- Output wheel of a 46:1 worm drive that must hold its load at rest.
- Worm: hardened steel, single start, right-hand, module 0.8, pressure angle 20°, pitch diameter 10 mm, tip diameter 11.6 mm, lead angle 4.6°. Its axis is square to the wheel's, 23.5 mm away.
- A zinc hub with 18.1 mm journals will be cast into the wheel. It can grip both faces out to 16 mm radius.
- Room: 39.3 mm across.
- Load: 2.7 N m rated, 7 N m peak, both ways, at about 56 rpm.
- No setting of the mesh at assembly, and some free play is welcome.
- Greased for life. Make 30,000 a year.

A single-start worm at 46:1 needs 46 teeth. That gives a pitch diameter of 36.9 mm and 38.5 mm over the tips, inside the room.

Peak load is 7 N m / 18.5 mm = 379 N. On one tooth at its tip, with a 1.62 mm root and 5.9 mm of face, that bends the root at 264 MPa. Drawn phosphor bronze yields near 400 MPa and runs well on hard steel.

The face is 7 mm wide. The worm reaches only about 7.9 mm across at the wheel's tips, so more width would add little. Teeth are hobbed straight through, without a throat, and bed in while running. They are 0.08 mm thin for free play.

The blank is turned from tube with a 21 mm bore. Four 3 mm holes let the zinc through to carry torque. Hobbing comes after the hub is cast, on its journals, so the teeth run true to them.

The part in FreeCAD (millimetres):

```python
"""Worm wheel."""

import FreeCAD as App
import Part
from FreeCAD import Vector
from math import acos, asin, cos, degrees, hypot, pi, radians, sin, tan

MODULE, TEETH, PRESSURE_ANGLE, BACKLASH = 0.8, 46, 20, 0.08
WORM_PITCH_D = 10
LEAD_ANGLE = degrees(asin(MODULE / WORM_PITCH_D))
WORM_LEAD = pi * MODULE / cos(radians(LEAD_ANGLE))
WHEEL_PITCH_D = TEETH * WORM_LEAD / pi
WHEEL_LEAD = pi * WHEEL_PITCH_D / tan(radians(LEAD_ANGLE))
WHEEL_Y = 3.5
WHEEL_BORE = 21
ANCHORS, ANCHOR_D, ANCHORS_AT = 4, 3, 13.5  # the hub's zinc runs through these holes


def polar(radius, angle):
    return Vector(radius * cos(radians(angle)), radius * sin(radians(angle)), -WHEEL_Y)


def wheel_holes():
    holes = [Part.makeCylinder(WHEEL_BORE / 2, 2 * WHEEL_Y, Vector(0, 0, -WHEEL_Y))]
    for k in range(ANCHORS):
        holes.append(Part.makeCylinder(ANCHOR_D / 2, 2 * WHEEL_Y, polar(ANCHORS_AT, k * 360 / ANCHORS)))
    return holes


def tooth_flank():
    """(radius, half the tooth's angle) up an involute flank, in the wheel's middle plane."""
    pitch_r = WHEEL_PITCH_D / 2
    base_r = pitch_r / hypot(1, tan(radians(PRESSURE_ANGLE)) / cos(radians(LEAD_ANGLE)))
    involute = lambda r: tan(acos(min(base_r / r, 1))) - acos(min(base_r / r, 1))
    half = (WORM_LEAD / 2 - BACKLASH) / WHEEL_PITCH_D + involute(pitch_r)
    return [(r, degrees(half - involute(r))) for r in (pitch_r + k * MODULE for k in (-1.25, -0.3, 1))]


# the hob feeds straight through, so the teeth have no throat; running-in beds them to the worm
flank, pitch, twist = tooth_flank(), 360 / TEETH, 360 * WHEEL_Y / WHEEL_LEAD
edges = []
for middle in (270 - twist + k * pitch for k in range(TEETH)):
    up, down = ([polar(r, middle + side * half) for r, half in flank] for side in (-1, 1))
    edges += [
        Part.Arc(*up).toShape(),
        Part.LineSegment(up[-1], down[-1]).toShape(),
        Part.Arc(*down[::-1]).toShape(),
        Part.LineSegment(down[0], polar(flank[0][0], middle + pitch - flank[0][1])).toShape(),
    ]
toothed = Part.Wire(edges)

# the twist is so slight that straight rulings follow the helix to a few microns
top = toothed.rotated(Vector(0, 0, 0), Vector(0, 0, 1), 2 * twist).translated(Vector(0, 0, 2 * WHEEL_Y))
wheel = Part.makeLoft([toothed, top], True, True)
wheel = wheel.cut(wheel_holes())

result = wheel
Part.show(result)
```
